- Insulates the end of a live contact pin in a power socket, so that a 12.5 mm probe cannot touch metal when no plug is in.
- Datum: the pin's end face; depths count into the pin.
- Pin: 8 across, with a blind bore 4 across and 8 deep. A groove 4.9 across runs from 5.9 to 7.4 deep.
- Round the pin stands an insulating shroud, 16.8 inside, with its rim 5 beyond the pin's end.
- The plug's contact slides over the cap at every mating. Its spring band narrows to 7.8, and its blind end stops 6 beyond the pin's end.
- The cap is pushed in once, by hand, and must then stay for life.
- 51 V; 8,000 a year.

A probe of 12.5 fits into the 16.8 shroud and would meet the pin's end, so that face needs a cover. The pin's flanks are safe: the gap beside them is only 4.4.

The head is 7.4 across and 3 high, with a tapered tip. It passes through the 7.8 band without rubbing and leads the contact onto the pin.

It holds by a snap. A stem 3.9 across carries two barbs, 4.7 over all, that spring into the groove. They sit 6.1 deep, 0.2 past the groove's edge, so they click in with some tolerance to spare. A slit 1.6 wide splits the stem almost to the head. Each prong then bends in by 0.41 over about 5.9, since the barbs' corners meet the round bore before their crests do. Its section is a segment of a circle, with the outer face 0.68 from the neutral axis: 3 x 0.68 x 0.41/5.9² is 2.4% strain. I therefore choose PA6 without glass, which is tougher in bending, in a flame-retardant grade.

The stem has flats, and the mould parts along its axis, so that its halves form slit and barbs without slides.

CAD program (build123d, mm):

```python
"""Touch cap. Insulating tip on a split, barbed stem.

The pin's end face lies at z = 14; the head stands above it, and the stem points down into the pin.
"""

from build123d import *

PIN_D = 8
PIN_TIP = 14
CAP_H, CAP_BORE, CAP_DEPTH, CAP_GROOVE, CAP_BARB, CAP_SLIT = 3, 4, 8, (5.9, 7.4), 0.35, 1.6
CAP_PLAY = 0.2  # by so much the seated cap's barbs pass the groove's edge


def at_y(y):
    """Sketch plane in x and z; it extrudes toward -y."""
    return Plane.XZ.offset(-y)


def at_z(z):
    return Plane.XY.offset(z)


def outline(plane, points):
    """A polygon; a third number rounds that corner."""
    with BuildSketch(plane) as sketch:
        Polygon(*[p[:2] for p in points], align=None)
        for point in points:
            if len(point) == 3:
                fillet(sketch.vertices().sort_by_distance(point[:2])[0], point[2])
    return sketch.sketch


def half_section(points):
    """Radii and heights of a round piece."""
    return outline(Plane.XZ, points)


def slots(plane, spots, size, rotation=0, reach=5):
    """Cuts round-ended slots to both sides of the plane."""
    with BuildSketch(plane) as sketch:
        with Locations(*spots):
            SlotOverall(*size, rotation=rotation)
    extrude(sketch.sketch, reach, both=True, mode=Mode.SUBTRACT)


r, stem, barb, top = PIN_D / 2 - 0.3, CAP_BORE / 2 - 0.05, CAP_BORE / 2 + CAP_BARB, PIN_TIP + CAP_H
catch, end = PIN_TIP - CAP_GROOVE[0] - CAP_PLAY, PIN_TIP - CAP_DEPTH + 0.3
with BuildPart() as cap:
    revolve(half_section([(0, PIN_TIP), (stem, PIN_TIP), (stem, catch), (barb, catch), (barb, catch - 0.3), (stem - 0.3, end), (0, end)]), Axis.Z)
    with BuildSketch(at_z(end)):
        SlotOverall(2 * barb + 0.2, 2 * stem - 0.2)
    extrude(amount=PIN_TIP - end, mode=Mode.INTERSECT)
    slots(at_y(0), [(0, end)], (2 * (PIN_TIP - end) - 0.4, CAP_SLIT), 90)
    revolve(half_section([(0, top), (r - 0.7, top, 0.5), (r, PIN_TIP + 1), (r, PIN_TIP), (0, PIN_TIP)]), Axis.Z)

result = cap.part
```
